At each lower corner of a 450 kg mobile counter a swivel castor and a levelling foot have to be fixed to a frame of 40 mm square steel tube. With the castor's swivel axis as datum, one tube runs lengthwise, 48 to 88 to the side, and another runs across, 92 to 132 toward the counter's end. Both have their undersides 112 above the floor. The castor is 100 high, has four 9 mm holes at 40 and 34 from its axis, and sweeps a circle of 78 mm radius. The foot has an M12 stud and a base 80 across. On an uneven floor two diagonal feet may carry everything, 2.2 kN each. The counter needs four alike, 400 a year.

The castor is 100 high and the tubes begin at 112, so 12 mm plate fills the gap exactly and needs no packing. It is also thick enough to be tapped: M8 for the castor and M12 for the foot, so there are no nuts to hold inside the frame.

The plate is laser-cut from S235, tapped, welded under both tubes and coated with the frame. It laps each tube by 34 mm, which leaves 6 mm of tube as a ledge for the weld.

The foot sits 131 mm from the castor's axis, away from the counter's end. Its base then clears the swinging wheel by 131 - 40 - 78 = 13 mm. It hangs 48 mm from the lengthwise tube: 2.2 kN x 48 = 106 N m, which over some 70 mm of plate gives 63 MPa.

The outline, 281 x 164, is symmetrical about its long axis. Turned half round, the same plate fits all four corners.

The part in build123d (millimetres):

```python
"""Castor plate."""

from functools import cache
from build123d import *

def four(x, y):
    return [(x, y), (-x, y), (-x, -y), (x, -y)]


FRAME_Z = 112
CASTOR_AT = (876, 360)
CASTOR_H = 100
CASTOR_BOLTS = four(40, 34)
CASTOR_PLATE, LEVELLER_X = ((-155, 126), (-82, 82), (0, FRAME_Z - CASTOR_H)), 745
DOWN = (Align.CENTER, Align.CENTER, Align.MAX)


def drill(points, d, depth, face=Location()):
    """Plain holes from a face, which looks along its own +Z."""
    with Locations(*[face * Pos(*p) for p in points]):
        Cylinder(d / 2, depth, align=DOWN, mode=Mode.SUBTRACT)


def block(x, y, z, radius=0, mode=Mode.ADD):
    """A box between the limits (from, to) on each axis, with its upright edges rounded."""
    with BuildSketch(Plane.XY.offset(z[0]), mode=Mode.PRIVATE) as base:
        with Locations((sum(x) / 2, sum(y) / 2)):
            RectangleRounded(x[1] - x[0], y[1] - y[0], radius) if radius else Rectangle(x[1] - x[0], y[1] - y[0])
    extrude(base.sketch, z[1] - z[0], mode=mode)


@cache
def make_castor_plate():
    """The origin is on the castor's axis."""
    with BuildPart() as plate:
        block(*CASTOR_PLATE, 8)
        for points, d in ((CASTOR_BOLTS, 8), ([(LEVELLER_X - CASTOR_AT[0], 0)], 12)):
            drill(points, d, CASTOR_PLATE[2][1], Pos(0, 0, CASTOR_PLATE[2][1]))
    return plate.part


result = make_castor_plate()
```
